This small gear drives the first spur stage in a window cleaning robot's pad drive. It also carries the plastic wheel that turns it. Measure upward from its lower end.

- Pin: 3 mm, hardened and ground, fixed.
- Driven gear: 41 teeth, module 0.7, 20 degrees, profile shift -0.35, axis 18.2 mm away, teeth from 4.5 to 8.5 mm up. The stage reduces 41:11.
- Plastic wheel: sits round the lower 4 mm and must not slip. Its socket can take any shape.
- The housing's lid allows 0.35 mm of float above 9 mm.
- Torque: 0.19 N m at most, both ways, at about 280 rpm.
- It can't be greased again, and there is no room for a separate bush.
- 100,000 a year.

With 41 teeth on the mate and 18.2 mm centres, the pinion has 11 teeth. So few would be undercut at the root. A profile shift of +0.35 just about prevents that, and it matches the mate's -0.35, so the centre distance stays standard.

The teeth carry 0.19 / 0.00385 = 49 N over 4 mm of face. With a form factor of 0.3 that is about 58 MPa, light work for sintered steel.

Sintering also settles the bearing. The pores of the metal hold oil, so the 3.1 mm bore is its own bush on the pin. Between bore and tooth root 1.7 mm of steel remains.

The same tooth profile runs over the whole 9 mm. The lower 4 mm locks into the plastic wheel by its teeth, and the rest meets the driven gear. With one section from end to end, the piece can be pressed in a single level round a core rod, which suits 100,000 a year.

The model, in FreeCAD:

```python
"""First pinion."""

import math
import FreeCAD as App
import Part
from FreeCAD import Vector

FIRST_MODULE = 0.7
SHIFT = 0.35
BACKLASH = 0.06
PRESSURE_ANGLE = 20
PINION_TEETH = 11
FIRST_PINION_L = 9
IDLER_BORE = 3.1


def tan(degrees):
    return math.tan(math.radians(degrees))


def polar(radius, degrees):
    return radius * math.cos(math.radians(degrees)), radius * math.sin(math.radians(degrees))


def arc(points, z):
    return Part.Arc(*[Vector(x, y, z) for x, y in points]).toShape()


def teeth(module, count, shift, z, grip=0.0):
    """Involute teeth with round roots, thinned by the backlash; one stands on +x. grip takes so much off all round, for a socket that they are pressed into."""
    pitch = module * count / 2
    base, root, tip = pitch * math.cos(math.radians(PRESSURE_ANGLE)), pitch - module * (1.25 - shift) - grip, pitch + module * (1 + shift) - grip
    involute = lambda r: math.sqrt((r / base) ** 2 - 1) - math.acos(base / r)
    thick = module * (math.pi / 2 + 2 * shift * tan(PRESSURE_ANGLE)) - BACKLASH - 2 * grip
    half = lambda r: math.degrees(thick / (2 * pitch) + involute(pitch) - involute(r))
    foot, step = max(base, root + module / 4), 360 / count
    flank = [foot + (tip - foot) * share for share in (0, 0.12, 0.33, 0.65, 1)]
    edges = []
    for a in [k * step for k in range(count)]:
        rising = [polar(r, a - half(r)) for r in flank]
        falling = [polar(r, a + half(r)) for r in reversed(flank)]
        edges += [
            arc(rising[:3], z),
            arc(rising[2:], z),
            arc([polar(tip, a - half(tip)), polar(tip, a), polar(tip, a + half(tip))], z),
            arc(falling[:3], z),
            arc(falling[2:], z),
            arc([polar(foot, a + half(foot)), polar(root, a + step / 2), polar(foot, a + step - half(foot))], z),
        ]
    return Part.Face(Part.Wire(edges))


pinion = teeth(FIRST_MODULE, PINION_TEETH, SHIFT, 0).extrude(Vector(0, 0, FIRST_PINION_L))
pinion = pinion.cut(Part.makeCylinder(IDLER_BORE / 2, FIRST_PINION_L))

result = pinion
Part.show(result)
```
